Two plates, face to face, house the gears of a walking toy's leg module and carry four legs. Positions are outward and up from the middle gear's axis, depths from the module's middle plane. The gears are 5.4 mm thick. The middle gear has 5.3 mm hubs; two crank gears at (±18, 0) have 15.8 mm drums, which must show through. On the outside, an upper link turns at (±15.5, 15.5); its 3.7 mm eye is 2.6 mm thick, with two 2.2 mm notches 1.8 mm off centre. A lower link's pin, with a plain 3.6 mm shank, is pushed in at (±33, -10) and seats at depth 8 mm. Body pegs of 3.6 mm enter at (±7.5, 13) and stop at depth 9.7 mm. A brace's round arms, 3.2 mm thick in the outer plate and 2.3 mm in the inner one, snap in from below at (±8, -13.2); a ring on either side of each plate keeps the two together. A held foot puts about 43 N on a lower pivot. Nothing may hang lower than -17 mm. A child assembles it by hand; 400,000 plates a year.

I make one shape that serves as either half of the housing. Each plate has two spigots and two sockets, placed so that a second plate turned to face it fits.

The plate is 2.6 mm thick and starts 2.9 mm from the middle plane, which leaves the gears 0.2 mm a side. The crank drums run directly in 16 mm windows. Pockets 0.6 mm deep on both faces leave a 1.4 mm web, with 2.2 mm ribs tying the holes together.

The upper link hangs on a moulded 3.5 mm pin with two lugs. The lugs pass its notches only with the link turned well out of its working range. Posts lift the lower pivot to 8 mm and the body sockets to 9.7 mm. Three small ribs in each hole crush on the plain pegs, so the grip tolerates moulding scatter. Below, each brace seat opens through an offset throat that leaves a lip on one side.

The ABS injection mould splits at mid-thickness. Core pins rising through small holes form the undersides of the lugs.

The part in build123d (millimetres):

```python
"""Side plate. Two of these, face to face, make a module: each has two spigots and two sockets, and the brace's rings keep them shut."""

import math
from build123d import *

PLAY = 0.2  # running fits, taken off the shaft
FINE_PLAY = 0.1  # in bores that a ground core pin forms
CRUSH, CRUSH_W, CRUSH_L = 0.08, 0.4, 1.8  # on the diameter, and a rib's width and length
LEAD_IN = 0.3
DRAFT, FIT_DRAFT = 1, 0.5  # on walls, and on journals and bores
SLOPE, FIT_SLOPE = math.tan(math.radians(DRAFT)), math.tan(math.radians(FIT_DRAFT))
UPPER_PIVOT = (15.5, 15.5)
LOWER_PIVOT = (33, -10)
PLATE_IN, PLATE_OUT = 2.9, 5.5
DRUM_FACE = 5.6
LINK_T = 2.2
LINK_EDGE = 0.4
LAYER_1 = DRUM_FACE + PLAY  # depth at which the upper link begins
LAYER_2 = LAYER_1 + LINK_T + PLAY  # depth at which the lower link begins
KEYHOLE_D = 3.7
LUG_D, LUG_H, LUG_OFFSET, LUG_CORE_D = 1.9, 1.6, 1.8, 2
BAYONET_D, BAYONET_ROOT_R = KEYHOLE_D - PLAY, 0.3
UPPER_KEY = 120
UPPER_RING_H = 0.4
PEG_D = 3.6
DECK_PEG_L = 5
SIDE_MODULE, CENTRE_TEETH, CRANK_TEETH = 1, 16, 20
CRANK_X = SIDE_MODULE * (CENTRE_TEETH + CRANK_TEETH) / 2
WINDOW_D = 16
HUB_HOLE = 5.5
PLATE_BOTTOM, PLATE_SADDLE = -15.5, 18.2
PLATE_PEAK, PLATE_FLANK, PLATE_CORNER = (16, 21.5), (30, 10.5), (38.5, PLATE_BOTTOM)
PLATE_PEAK_R, PLATE_CORNER_R = 4, 5
PLATE_RIB, POCKET_DEPTH, POCKET_R = 2.2, 0.6, 0.5
SOCKET = (7.5, 13)
SOCKET_TOP, SOCKET_D = 9.7, 7.2
POST_D, SPIGOT_D, SPIGOT_L = 7.5, 5.5, 2.6
BRACE_SEAT, BRACE_SEAT_D = (8, -13.2), 3.4
BRACE_THROAT_OFFSET, BRACE_THROAT_TOP = 0.45, 0.9  # leaves a lip on the outer side of each seat
ON_BASE = (Align.CENTER, Align.CENTER, Align.MIN)
HANGING = (Align.CENTER, Align.CENTER, Align.MAX)
SIDES = (-1, 1)


def heading(start, end):
    return math.degrees(math.atan2(end[1] - start[1], end[0] - start[0]))


def both_ends(point):
    return [(end * point[0], point[1]) for end in SIDES]


def post(d, height, slope=SLOPE):
    """A round boss or core that stands on z = 0 and narrows with the draft."""
    with BuildPart() as cone:
        Cone(d / 2, d / 2 - height * slope, height, align=ON_BASE)
    return cone.part


def peg(d, length):
    """A parallel peg on z = 0 with a lead-in at its tip."""
    with BuildPart() as pin:
        Cylinder(d / 2, length, align=ON_BASE)
        chamfer(pin.edges().sort_by(Axis.Z)[-1], LEAD_IN)
    return pin.part


def journal(d, length):
    """A running pin on z = 0, with the least draft and a lead-in."""
    with BuildPart() as pin:
        add(post(d, length, FIT_SLOPE))
        chamfer(pin.edges().sort_by(Axis.Z)[-1], LEAD_IN)
    return pin.part


def press_hole(d, depth, rib_l=CRUSH_L):
    """The hole for a plain peg, down from z = 0: a lead-in, a drafted guide, and three crush ribs at the far end."""
    bore = d + FINE_PLAY
    with BuildPart() as hole:
        with Locations((0, 0, -depth)):
            add(post(bore, depth, -FIT_SLOPE))
        add(mouth(bore + 2 * depth * FIT_SLOPE))
        with BuildSketch(Plane.XY.offset(-depth)):
            with PolarLocations(bore / 2, 3):
                Rectangle(1, CRUSH_W)
            Circle((d - CRUSH) / 2, mode=Mode.SUBTRACT)
        extrude(amount=rib_l, mode=Mode.SUBTRACT)
    return hole.part


def mouth(d):
    """The lead-in of a hole that opens upward at z = 0."""
    with BuildPart() as cone:
        Cone(d / 2 - LEAD_IN, d / 2 + LEAD_IN, 2 * LEAD_IN, align=HANGING)
    return cone.part


def bayonet(grip):
    """A fully round pivot pin on z = 0, with a radius at its root and two lugs, along x, above the grip."""
    r, root = BAYONET_D / 2, BAYONET_ROOT_R
    with BuildPart() as pin:
        with BuildSketch(Plane.XZ):
            with Locations((r, 0)):
                Rectangle(root, root, align=(Align.MIN, Align.MIN))
            with Locations((r + root, root)):
                Circle(root, mode=Mode.SUBTRACT)
        revolve(axis=Axis.Z)
        Cylinder(r, grip, align=ON_BASE)
        with Locations((0, 0, grip)):
            add(journal(BAYONET_D, LUG_H))
            with PolarLocations(LUG_OFFSET, 2):
                add(journal(LUG_D, LUG_H))
    return pin.part


def lug_cores(grip, base):
    """The two holes, up through the base, in which the mould forms the undersides of the lugs; they follow the pin's own round."""
    with BuildPart() as cores:
        with Locations((0, 0, -base)), PolarLocations(LUG_OFFSET, 2):
            add(post(LUG_CORE_D + 2 * (base + grip) * FIT_SLOPE, base + grip, FIT_SLOPE))
        Cylinder(BAYONET_D / 2, grip, align=ON_BASE, mode=Mode.SUBTRACT)
        with Locations(Rotation(180, 0, 0)):
            add(post(BAYONET_D, base), mode=Mode.SUBTRACT)
    return cores.part


PLATE_GRIP = LAYER_2 + UPPER_RING_H - PLATE_OUT


def discs(*circles):
    with BuildSketch() as shape:
        for centre, d in circles:
            with Locations(centre):
                Circle(d / 2)
    return shape.sketch


PIVOT_TOP, SPIGOT_DEPTH = LAYER_2 - PLAY, SPIGOT_L + PLAY / 2


def plate_outline():
    with BuildSketch() as outline:
        with BuildLine():
            peaks, corners = both_ends(PLATE_PEAK), both_ends(PLATE_CORNER)
            ThreePointArc(peaks[0], (0, PLATE_SADDLE), peaks[1])
            for arc in zip(peaks, both_ends(PLATE_FLANK), corners):
                ThreePointArc(*arc)
            Line(*corners)
        make_face()
        fillet(outline.vertices().group_by(Axis.Y)[-1], PLATE_PEAK_R)
        fillet(outline.vertices().group_by(Axis.Y)[0], PLATE_CORNER_R)
    return outline.sketch


def plate_pockets():
    """What is left between the rim, the rings round each hole and the ribs that tie them."""
    with BuildSketch() as pockets:
        add(plate_outline())
        offset(amount=-PLATE_RIB)
        for end in SIDES:
            crank, socket, upper, lower, seat = [(end * x, y) for x, y in ((CRANK_X, 0), SOCKET, UPPER_PIVOT, LOWER_PIVOT, BRACE_SEAT)]
            add(discs(*[(at, d + 2 * PLATE_RIB) for at, d in ((crank, WINDOW_D), (socket, SOCKET_D - 1), (upper, SOCKET_D - 1), (lower, POST_D), (seat, BRACE_SEAT_D))]), mode=Mode.SUBTRACT)
            Polygon(*[crank, (end * PLATE_PEAK[0], 2 * PLATE_PEAK[1]), socket][::end], align=None, mode=Mode.SUBTRACT)
            for far in ((0, 0), seat, lower, (end * PLATE_FLANK[0], PLATE_FLANK[1])):
                with Locations(crank):
                    Rectangle(math.dist(crank, far), PLATE_RIB, rotation=heading(crank, far), align=(Align.MIN, Align.CENTER), mode=Mode.SUBTRACT)
        Circle(HUB_HOLE / 2 + PLATE_RIB, mode=Mode.SUBTRACT)
        pocket_faces = [f for f in pockets.faces() if f.area > 4]
    with BuildSketch() as rounded:
        for pocket in pocket_faces:
            add(Face(pocket.outer_wire().offset_2d(-POCKET_R).offset_2d(POCKET_R)))
    return rounded.sketch


PLATE_PINS = [Location((end * UPPER_PIVOT[0], UPPER_PIVOT[1], PLATE_OUT), (0, 0, end * UPPER_KEY)) for end in SIDES]
PLATE_POSTS = [(both_ends(LOWER_PIVOT), POST_D, PIVOT_TOP, PIVOT_TOP - SPIGOT_DEPTH), (both_ends(SOCKET), SOCKET_D, SOCKET_TOP, DECK_PEG_L - LEAD_IN)]


def post_holes(outer):
    """Through the four posts: the pin's hole from outside, or the core that meets it from inside."""
    with BuildPart() as holes:
        for places, d, top, depth in PLATE_POSTS:
            with Locations(*places), Locations(Location((0, 0, top)) if outer else Location((0, 0, top - depth), (180, 0, 0))):
                add(press_hole(PEG_D, depth) if outer else post(PEG_D + FINE_PLAY, top - depth + SPIGOT_L, -FIT_SLOPE))
    return holes.part


spigots = [LOWER_PIVOT, (-SOCKET[0], SOCKET[1])]
with BuildPart() as plate:
    with BuildSketch(Plane.XY.offset(PLATE_IN)):
        add(plate_outline())
    extrude(amount=PLATE_OUT - PLATE_IN)
    fillet(plate.faces().filter_by(Plane.XY).edges(), LINK_EDGE)
    for level in (PLATE_IN, PLATE_OUT):
        with BuildSketch(Plane.XY.offset(level)):
            add(plate_pockets())
        extrude(amount=POCKET_DEPTH, both=True, mode=Mode.SUBTRACT)
    with BuildSketch():
        Circle(HUB_HOLE / 2)
        with Locations(*both_ends((CRANK_X, 0))):
            Circle(WINDOW_D / 2)
        with Locations(*both_ends(BRACE_SEAT)):
            Circle(BRACE_SEAT_D / 2)
        reach = BRACE_SEAT[1] - PLATE_BOTTOM
        with Locations(*both_ends((BRACE_SEAT[0] - BRACE_THROAT_OFFSET, PLATE_BOTTOM))):
            SlotCenterToCenter(2 * (reach - BRACE_THROAT_TOP), BRACE_SEAT_D, rotation=90)
            Trapezoid(BRACE_SEAT_D + 1, 1, 59, align=(Align.CENTER, Align.MIN))
    extrude(amount=PLATE_OUT, mode=Mode.SUBTRACT)
    with Locations(*spigots), Locations(Rotation(180, 0, 0)):
        add(peg(SPIGOT_D, SPIGOT_L))
    for places, d, top, depth in PLATE_POSTS:
        with Locations(*places):
            with Locations(Location((0, 0, PLATE_IN), (180, 0, 0))):
                add(post(POST_D, PLATE_IN, FIT_SLOPE))
            with Locations((0, 0, PLATE_OUT)):
                add(post(d, top - PLATE_OUT))
    add([post_holes(outer=True), post_holes(outer=False)], mode=Mode.SUBTRACT)
    with Locations(*[(-x, y) for x, y in spigots]), Locations(Rotation(180, 0, 0)):
        add(press_hole(SPIGOT_D, SPIGOT_DEPTH), mode=Mode.SUBTRACT)
    with Locations(*PLATE_PINS):
        add(bayonet(PLATE_GRIP))
        add(lug_cores(PLATE_GRIP, PLATE_OUT - PLATE_IN), mode=Mode.SUBTRACT)

result = plate.part
```
